This is the outer housing of the fixed base of an indoor pan-tilt camera. It encloses a lithium battery and circuit boards. Heights are from the floor, plan positions from the pan axis, x to the rear.

- Battery corners reach 66.4 mm from the axis; a 35 mm square motor stands at (50, −37.5).
- A chassis plate, top at 53, carries the shell on six 2.2 mm tapping screws at (−52.8, ±37), (8, ±64) and (71.5, ±53.2).
- A die-cast tray closes the underside. At the front and flanks its rim reaches up inside the shell to 13, at a radius of 67.2 in front and 56.8 to each side of the middle at the flanks; overlap it without touching.
- A turning skirt, radius 59.7, dips down to 69; hide its edge without touching it.
- Rear panel: 105 wide, from 11.3 to 63 high, inner face at x = 79.
- Front window, 1.2 thick and 110 wide, from 14.6 to 43.2 high, over a 64 x 20 view centred at 29.
- A 30.4 mm square badge, 0.5 thick, on each flank, centred at x = 58.9, height 38.2.
- Width at most 160. The loads of the moving head bypass it.
- 4,000 a year.

The shell wraps a battery, so it is moulded in flame-rated PC-ABS V0. Its plan follows the contents: a round front of 70.1 mm radius leaves about 1 mm beside the battery's corners, and a square rear, 119.4 wide and ending at 81, makes room for the motor.

Front and side walls are 2.3 to 2.65 mm, with about 0.7° of draft outside. Behind the window the recess leaves only 1.1 to 1.3 mm, so the grade bought must be rated V-0 at 1.1 mm or thinner; many are rated only from 1.5 mm. The roof, 2.4 thick, rises into a collar that ends at 75.6, overlapping the turning skirt by 6.6 mm in height with 1.8 mm of air between them.

Six bosses hang from the roof to the chassis, each tied to the wall by a thin rib. Their screws enter from below, so none is seen. The rear opening runs out at the lower edge, so the core forms it. The window's recess and the two badge recesses face sideways and need three slides.

The model, in CadQuery:

```python
"""Base shell."""

import math
import cadquery as cq

BASE_R, FLANK, REAR = 70.1, 59.7, 81  # round front, half width of the square rear, rear face
SKIRT_Z, DECK_Z, BASE_WALL, BASE_LEAN = 11.2, 66, 2.4, 0.65  # BASE_LEAN: draft over the wall's height
DECK_CHAMFER, SKIRT_CHAMFER = (0.9, 1.6), (0.4, 0.9)  # run, rise
COLLAR_ROOT_R, COLLAR_R, COLLAR_BORE_R, COLLAR_Z, COLLAR_CHAMFER = 65.4, 63.8, 61.5, 75.6, 1
WINDOW_Z, WINDOW_HALF, WINDOW_CORNER, WINDOW_T = (14.6, 43.2), (54.9, 54), 11.5, 1.2
SIGHT = (64, 20, 29)  # opening behind the window: width, height, middle
BADGE = 30.4
BADGE_AT = (58.9, 58.95, 38.2)
SHELL_SCREWS = [(-52.8, 37), (-52.8, -37), (8, 64), (8, -64), (71.5, 53.2), (71.5, -53.2)]
PANEL_HALF = 52.5
PANEL_Z = (11.3, 63)
CAST_WALL = 2.5
MOULD_DRAFT = 1
CHASSIS_Z = 50.5


def tan(angle):
    return math.tan(math.radians(angle))


CHASSIS_TOP = CHASSIS_Z + CAST_WALL


def turned(*profile):
    """A body of revolution from (radius, height) corners."""
    return cq.Workplane("XZ").polyline(profile).close().revolve(360, (0, 0, 0), (0, 1, 0))


def peg(d, root, tip, draft=MOULD_DRAFT):
    """A drafted boss or core pin along z, d across at its tip."""
    return turned((0, root), (d / 2 + abs(tip - root) * tan(draft), root), (d / 2, tip), (0, tip))


def oblong(w, h, r, workplane):
    outline = cq.Workplane("XY").rect(w, h).val()
    if r:
        outline = outline.fillet2D(r, outline.Vertices())
    return outline.moved(workplane.plane.location)


def blend(*sections):
    """Straight walls from each section to the next."""
    return cq.Workplane(obj=cq.Solid.makeLoft(list(sections), True))


def block(w, h, r, root, tip, draft=MOULD_DRAFT, plane="XY"):
    """A drafted rib, lug or core, w by h at its tip."""
    grow = abs(tip - root) * tan(draft)
    base = cq.Workplane(plane)
    return blend(
        oblong(w + 2 * grow, h + 2 * grow, r and r + grow, base.workplane(offset=root)),
        oblong(w, h, r, base.workplane(offset=tip)),
    )


def base_form(*levels):
    """The base's round front and square rear through levels of (height, inset, rear face)."""
    front = turned((0, levels[0][0]), *[(BASE_R - inset, z) for z, inset, _ in levels], (0, levels[-1][0]))
    back = blend(*[
        oblong(rear, 2 * (FLANK - inset), 0, cq.Workplane("XY", origin=(rear / 2, 0, z)))
        for z, inset, rear in levels
    ])
    return front.union(back)


def base_level(z, inset=0):
    inset += BASE_LEAN * (z - SKIRT_Z) / (DECK_Z - SKIRT_Z)
    return z, inset, REAR - inset


def window_form(play, outside):
    """What the front window fills; play narrows its outline."""
    (low, high), (wide, narrow) = WINDOW_Z, WINDOW_HALF
    corners = [
        (play - wide, low + play),
        (wide - play, low + play),
        (narrow - play, high - play),
        (play - narrow, high - play),
    ]
    outline = (
        cq.Sketch()
        .polygon(corners + corners[:1])
        .vertices(">Y")
        .fillet(WINDOW_CORNER)
        .reset()
        .vertices("<Y")
        .fillet(0.6)
        .reset()
    )
    return (
        cq.Workplane("YZ")
        .placeSketch(outline)
        .extrude(-BASE_R - outside - 1)
        .intersect(base_form(base_level(SKIRT_Z, -outside), base_level(DECK_Z, -outside)))
        .cut(base_form(base_level(SKIRT_Z, WINDOW_T), base_level(DECK_Z, WINDOW_T)))
    )


def sight_core():
    return block(SIGHT[0], SIGHT[1], 3, -BASE_R - 5, -55, plane="YZ").translate((0, 0, SIGHT[2]))


def badge_core(side, reach=2):
    x, y, z = BADGE_AT
    return block(BADGE + 0.5, BADGE + 0.5, 1, reach, 0, plane=cq.Plane((x, side * y, z), (1, 0, 0), (0, side, 0)))


def panel_core():
    return block(10, 2 * PANEL_HALF + 0.4, 0, SKIRT_Z - 1, PANEL_Z[1] + 0.2, 0.6).translate((REAR, 0, 0))


def base_room():
    """The shell's inside; the rear wall is thinner, and lies in line with the panel."""
    levels = [base_level(SKIRT_Z - 1, BASE_WALL - 0.1), base_level(DECK_Z - BASE_WALL, BASE_WALL + 0.25)]
    return base_form(*[(z, inset, rear + 0.5) for z, inset, rear in levels])


run, rise = DECK_CHAMFER
ceiling = DECK_Z - BASE_WALL
collar = turned(
    (0, DECK_Z),
    (COLLAR_ROOT_R, DECK_Z),
    (COLLAR_R, COLLAR_Z - COLLAR_CHAMFER),
    (COLLAR_R - COLLAR_CHAMFER, COLLAR_Z),
    (0, COLLAR_Z),
)
shell = (
    base_form(
        base_level(SKIRT_Z, SKIRT_CHAMFER[0]),
        base_level(SKIRT_Z + SKIRT_CHAMFER[1]),
        base_level(DECK_Z - rise),
        (DECK_Z, BASE_LEAN + run, REAR - BASE_LEAN - 0.1),
    )
    .union(collar)
    .cut(base_room())
    .cut(peg(2 * COLLAR_BORE_R, ceiling - 1, COLLAR_Z, 2))
)

for x, y in SHELL_SCREWS:  # bosses for the chassis
    shell = shell.union(peg(4.7, ceiling + 0.5, CHASSIS_TOP, 0.6).translate((x, y, 0)))
for x, y in SHELL_SCREWS:  # ties from the bosses to the wall
    angle = math.degrees(math.atan2(y, x)) if x < FLANK else math.copysign(90, y)
    tie = (
        block(2.8, 1.3, 0, ceiling + 0.3, CHASSIS_TOP + 0.5, 0.6)
        .translate((2.5, 0, 0))
        .rotate((0, 0, 0), (0, 0, 1), angle)
        .translate((x, y, 0))
    )
    shell = shell.union(tie)
for x, y in SHELL_SCREWS:
    shell = shell.cut(peg(1.65, CHASSIS_TOP, ceiling, 0.5).translate((x, y, 0)))

for core in (window_form(0, 2), sight_core(), badge_core(1), badge_core(-1), panel_core()):
    shell = shell.cut(core)

result = shell
```
